An oval cover closes the slanted end of a robot's shoulder housing. This part seals the joint between them.

- The housing's opening is an oval of 178 x 234 mm. The cover's edge is an oval of 206 x 262 mm on the same centre.
- Seven M4 screws pass through the joint. From the centre, with y along the long axis, they stand at (0, 124), (±93.1, 30), (±82.3, -63.9) and (±43.6, -110.5).
- Round each screw lies a steel ring, 7 mm outside and 1 mm thick, which sets the gap between the faces.
- Both faces are milled flat and painted.
- Keep out dust and splashing water (IP54), also after the cover has been taken off and refitted.
- 400 a year.

The steel rings fix the gap at 1 mm, so the seal must be thicker than that and soft enough for seven small screws to close. I choose closed-cell EPDM sponge, 1.5 mm thick, with an adhesive back that keeps it on the housing's slanted face while the cover is off. It is squeezed by a third, and water can't soak through it.

The inner edge follows the opening, 178 x 234 mm. The outer edge is 204 x 260 mm, 1 mm inside the cover's edge all round, so that the squeezed foam doesn't show. That leaves a band 13 mm wide.

Each screw gets a 7 mm eye, which holds its ring in place while the cover goes on. At the top screw 2.5 mm of foam remains outside the eye and 3.5 mm inside it, so the seal runs unbroken past the screw.

The outline is cut by laser from sheet. At 400 a year this needs no cutting die.

The model, in CadQuery:

```python
"""Turret gasket."""

import math
import cadquery as cq

GASKET = 1.5
SPACER = {3: (3.2, 5), 4: (4.3, 7)}     # the ring in each eye of a gasket, on which its screw clamps: bore, outside
OVAL = (103, 131)                   # half axes of the turret cover
OVAL_RIM, OVAL_SCREW_INSET = 14, 7
OVAL_SCREW_ANGLES = (0, 76, 121, 153)       # from the top of the oval, and mirrored


def polar(r, angle):
    return r * math.cos(math.radians(angle)), r * math.sin(math.radians(angle))


def mirrored(points):
    return [*points, *[(u, -v) for u, v in points[::-1] if v]]


OVAL_SCREWS = [(u * (OVAL[0] - OVAL_SCREW_INSET), v * (OVAL[1] - OVAL_SCREW_INSET)) for v, u in mirrored([polar(1, angle) for angle in OVAL_SCREW_ANGLES])]
thread = 4

result = (
    cq.Workplane("XY")
    .ellipse(OVAL[0] - 1, OVAL[1] - 1)
    .ellipse(OVAL[0] - OVAL_RIM, OVAL[1] - OVAL_RIM)
    .pushPoints(OVAL_SCREWS)
    .circle(SPACER[thread][1] / 2)
    .extrude(GASKET)
)
```
